A gear in a robot's wrist is split into two halves, which must be turned against each other so that no play is left. A spring does this through two pins, one from each half. Datum: the gear's axis and the thin half's outer face.

- Pins: 5 mm diameter, at 16 mm radius, 35.6° apart when fitted. The spring presses them toward each other.
- Moment between the halves: at least 17.5 N m.
- Room: 4.2 mm along the axis, from the face outward. A core of 10 mm radius stands inside, and the tips of another gear pass 20.2 mm from the axis.
- The spring turns with the gear in grease. The pins hardly move against each other.
- 400 a year.

At a lever of 16 × cos 18° = 15.2 mm, the moment needs 1,150 N in a room only 4.2 mm deep. A coil of round wire can't give that here, so I use a C of flat spring steel, 8.5 × 4 mm, loaded on edge.

Its radius runs from 10.75 to 19.25 mm, which leaves about 1 mm to the passing gear and 0.75 mm to the core. Opened by 0.93 mm over the pins it presses with 1,190 N, or 18.1 N m. Opposite the gap the lever is 30.2 mm: 1,190 × 30.2 / 48.2 = 746 MPa, and about 970 MPa at the inner edge with curvature and direct pull. That calls for hardening to 48 HRC.

Flat wire bent on edge this tightly would stretch by 4.25 / 15 = 28% at the outside, and swell at the inside to about 4 × (1 + 0.5 × 8.5 / 30) = 4.6 mm, too thick for the room. So the C is cut by water jet from soft cold-rolled strip, 4 mm thick, with its round end notches and 3.5° further shut than it sits; then it is hardened, and tempered on a gauge. The notches keep the ends on the pins.

The model, in CadQuery:

```python
"""Scissor spring, drawn as it sits on the pins. Z runs along the gear's axis toward the thin half, whose outer face lies at z = 4.1."""

import math
import cadquery as cq


def polar(radius, angle):
    return radius * math.cos(math.radians(angle)), radius * math.sin(math.radians(angle))


SPUR_MODULE = 1.5
SPUR_TEETH = 30
SPUR_BACKLASH = 0.08
IDLER_X = SPUR_MODULE * SPUR_TEETH
SCISSOR_R = 16
SCISSOR_ANGLES = (30, -6)
SCISSOR_PIN = 5
SCISSOR_TURN = math.degrees((SPUR_BACKLASH - 0.001) / (IDLER_X / 2))
SPRING_R = 15
SPRING_WIDE = 8.5
SPRING_THICK = 4
SPRING_ARC = 322
SPRING_NOTCHES = [polar(SCISSOR_R, (SPRING_ARC - 360 + side * (SCISSOR_ANGLES[0] - SCISSOR_ANGLES[1] - 2 * SCISSOR_TURN)) / 2) for side in (-1, 1)]


notches = cq.Workplane("XY").pushPoints(SPRING_NOTCHES).circle(SCISSOR_PIN / 2).extrude(SPRING_THICK)

spring = (
    cq.Workplane("XZ")
    .moveTo(SPRING_R, SPRING_THICK / 2)
    .rect(SPRING_WIDE, SPRING_THICK)
    .revolve(SPRING_ARC, (0, 0, 0), (0, 1, 0))
    .cut(notches)
)

result = spring
```
